Ten free-turning rollers form the rim of a mecanum wheel. Yours is the tread of one roller, 12,000 a year.

Measure from the roller's middle, along its axis. The tread sits on an aluminium core, 10.5 mm outside and 45 mm long, with a groove of 9 mm diameter from 12 to 16 mm on each side. The roller's axis stands at 45° to the wheel's axis and passes it at 41.8 mm. Together the ten rollers must roll as a circle of 101.6 mm diameter, without a gap from one to the next. The tabs that hold the roller are 47 mm apart.

One roller may carry the wheel's whole 41 N and be pushed along its axis with 42 N. The floors are dry and indoors, and the tread must grip them without slipping on its core.

Grip on dry floors points to natural rubber, here of 75 Shore A. I mould it straight onto the core: a pushed-on sleeve could creep under 42 N along the axis. Primer bonds the rubber, and it also fills the core's two grooves, so it stays locked if the bond weakens.

The outline follows from the wheel's circle. At the middle the radius is 50.8 − 41.8 = 9 mm, so 18 mm across. Toward the ends it falls to about 12.8 mm across, along one arc. Ten rollers must each cover 18° of the wheel either way, which takes 41.4 mm of length. I make the tread 44 mm long, so neighbours overlap slightly and the core's ends stay bare for the mould to close on.

The rubber is 3.75 mm thick at the middle and about 1.1 mm at the ends. The mould parts at the widest circle, so both halves draw freely.

The part in CadQuery (millimetres):

```python
"""Roller tyre."""

from math import cos, radians, sin, sqrt, tan
import cadquery as cq

WHEEL_D = 101.6
AXLE_Z = WHEEL_D / 2
ROLLER_ANGLE = 45
ROLLER_D = 18
TYRE_L = 44
ROLLER_CIRCLE_R = (WHEEL_D - ROLLER_D) / 2
CORE_D = 10.5
CORE_GROOVE = (9, 12, 16)


def tyre_radius(s):
    """The barrel's radius s from its middle, such that the rollers together roll as a circle."""
    slant, u = radians(ROLLER_ANGLE), 0
    for _ in range(20):
        u += (s - ROLLER_CIRCLE_R * cos(slant) ** 2 / sin(slant) * tan(u) - AXLE_Z * sin(slant) * sin(u)) / (1.5 * AXLE_Z)
    return sqrt((cos(slant) * tan(u)) ** 2 + 1) * (AXLE_Z * cos(u) - ROLLER_CIRCLE_R)


def core_grooves():
    """The room of the core's two grooves, which the rubber fills."""
    root, near, far = CORE_GROOVE
    return [
        (CORE_D / 2, far), (root / 2, far), (root / 2, near), (CORE_D / 2, near),
        (CORE_D / 2, -near), (root / 2, -near), (root / 2, -far), (CORE_D / 2, -far),
    ]


half = TYRE_L / 2
end = tyre_radius(half)
tyre = (
    cq.Workplane("XZ")
    .moveTo(end, -half)
    .threePointArc((ROLLER_D / 2, 0), (end, half))
    .polyline([(CORE_D / 2, half), *core_grooves(), (CORE_D / 2, -half)], includeCurrent=True)
    .close()
    .revolve(360, (0, 0, 0), (0, 1, 0))
)

result = tyre
```
